A hub-motor wheel is open on its inner side. It needs a cover that also carries the wheel's inner bearing.

With z running outward from the tyre's inner side:

- The cover seats on the wheel's rim at z 3, which is 132 mm across and has a 115 mm bore to centre in. The tyre on it leaves a recess 142.6 mm across and must not slip off on this side.
- Six M4 threads lie on a 123.5 mm circle. Nothing may stand proud of the cover there.
- The bearing is 35 mm outside and 10 mm wide, at z −8 to 2. It goes in from the motor's side and takes about 310 N. Its outer ring turns with the wheel.
- The magnets begin at z 8, and the motor's wiring comes down to z 4.
- A fixed axle of 17 mm passes through. Its clamp begins at z −14. The fixed base board's edge stands at z −12, from 20.5 mm above the axle's middle upward.

The wheel is seen and wiped down. We need 24 covers a year.

The bearing must run true to the rim, so I turn its seat and the centring spigot in one piece of 6061-T6. The spigot is 114.94 mm across, which leaves 0.06 mm in the rim's bore. It ends at z 6, clear of the magnets.

The plate is 142 mm across, so its edge keeps the tyre on. It is only 3 mm thick, with its inner face at z 2, clear of the wiring. The bearing is 10 mm wide, so a conical boss grows toward the clamp round it to z −10. That leaves 4 mm to the fixed clamp, but only 2 mm to the base board's edge, as the boss's end is 44 mm across and reaches 1.5 mm above the board's underside.

The seat is 0.02 mm under size, to hold a ring that turns under load. A 2 mm lip stops the bearing at z −8. Its 28 mm hole bears on the outer ring only and clears the axle.

Where the screws pass, the rim is 4 mm thick, enough to sink countersunk heads flush. The outside is painted, and the seats are kept bare.

The model, in build123d:

```python
"""Wheel cover."""

import math
from build123d import *

UP = (0, 0, 1)
BOTTOM = (Align.CENTER, Align.CENTER, Align.MIN)
CLEAR = {3: 3.4, 4: 4.5, 5: 5.5, 6: 6.6, 8: 9}  # ISO 273 medium
FLANGE_R = 71
RIM_Z0 = 3
RING_R = 57.5
INNER_BEARING = (17, 35, 10, 22.8)
COVER_T, COVER_FLOOR, COVER_SCREWS, COVER_SCREW_R = 4, 2, 6, 61.75


def seat(at, up):
    """The place of a part whose own z points along up."""
    return Plane(at, z_dir=up).location


def polar(r, degrees):
    return r * math.cos(math.radians(degrees)), r * math.sin(math.radians(degrees))


def circle_of(r, count, start=0):
    return [polar(r, start + k * 360 / count) for k in range(count)]


def outline(corners, plane=Plane.XY):
    """A face through corners (x, y) or (x, y, radius)."""
    face = Face(Wire.make_polygon([c[:2] for c in corners]))
    for c in corners:
        if len(c) == 3:
            face = face.fillet_2d(c[2], [face.vertices().sort_by_distance((*c[:2], 0))[0]])
    return plane * (face if face.normal_at().Z > 0 else -face)


def spin(profile, mode=Mode.ADD):
    """Revolves a profile of (radius, z) about z."""
    revolve(outline(profile, Plane.XZ), Axis.Z, mode=mode)


def hole(at, along, d, depth, **more):
    return dict(at=tuple(at), along=tuple(along), d=d, depth=depth, **more)


def drill(holes):
    for h in holes:
        with Locations(seat(h["at"], h["along"])):
            Cylinder(h.get("ream", h["d"]) / 2, h["depth"], align=BOTTOM, mode=Mode.SUBTRACT)
            if "tap" in h:
                Cylinder(h["tap"] / 2, h["tap_depth"], align=BOTTOM, mode=Mode.SUBTRACT)
            if "point" in h:
                with Locations((0, 0, h["depth"])):
                    Cone(h["d"] / 2, 0, h["d"] / 2 / math.tan(math.radians(h["point"] / 2)), align=BOTTOM, mode=Mode.SUBTRACT)
            if "countersink" in h:
                Cone(h["countersink"] / 2, 0, h["countersink"] / 2, align=BOTTOM, mode=Mode.SUBTRACT)


HUB_FIT = 0.02
INNER_SEAT_R, INNER_SEAT_END = (INNER_BEARING[1] - HUB_FIT) / 2, COVER_FLOOR - INNER_BEARING[2]
COVER_SCREW_AT = circle_of(COVER_SCREW_R, COVER_SCREWS)
COVER_BACK, COVER_NOSE, COVER_HOLE, COVER_PILOT_R = RIM_Z0 - COVER_T, INNER_SEAT_END - 2, 28, RING_R - 0.03
COVER_OUTSIDE = [(22, COVER_NOSE), (31, COVER_BACK), (FLANGE_R - 1, COVER_BACK), (FLANGE_R, COVER_BACK + 1)]
COVER_RIM = [(COVER_PILOT_R - 0.5, RIM_Z0 + 3), (COVER_PILOT_R, RIM_Z0 + 2.5), (COVER_PILOT_R, RIM_Z0), (FLANGE_R - 0.3, RIM_Z0), (FLANGE_R, RIM_Z0 - 0.3), (FLANGE_R, COVER_BACK + 1)]
COVER_BORE = [(RING_R - 3, RIM_Z0 + 3), (RING_R - 3, COVER_FLOOR), (INNER_SEAT_R + 0.5, COVER_FLOOR), (INNER_SEAT_R, COVER_FLOOR - 0.5),
              (INNER_SEAT_R, INNER_SEAT_END), (COVER_HOLE / 2, INNER_SEAT_END), (COVER_HOLE / 2, COVER_NOSE)]
COVER_HOLES = [hole((x, y, COVER_BACK), UP, CLEAR[4], COVER_T + 1, countersink=9) for x, y in COVER_SCREW_AT]

with BuildPart() as cover:
    spin(COVER_OUTSIDE + COVER_RIM[-2::-1] + COVER_BORE)
    drill(COVER_HOLES)

result = cover.part
```
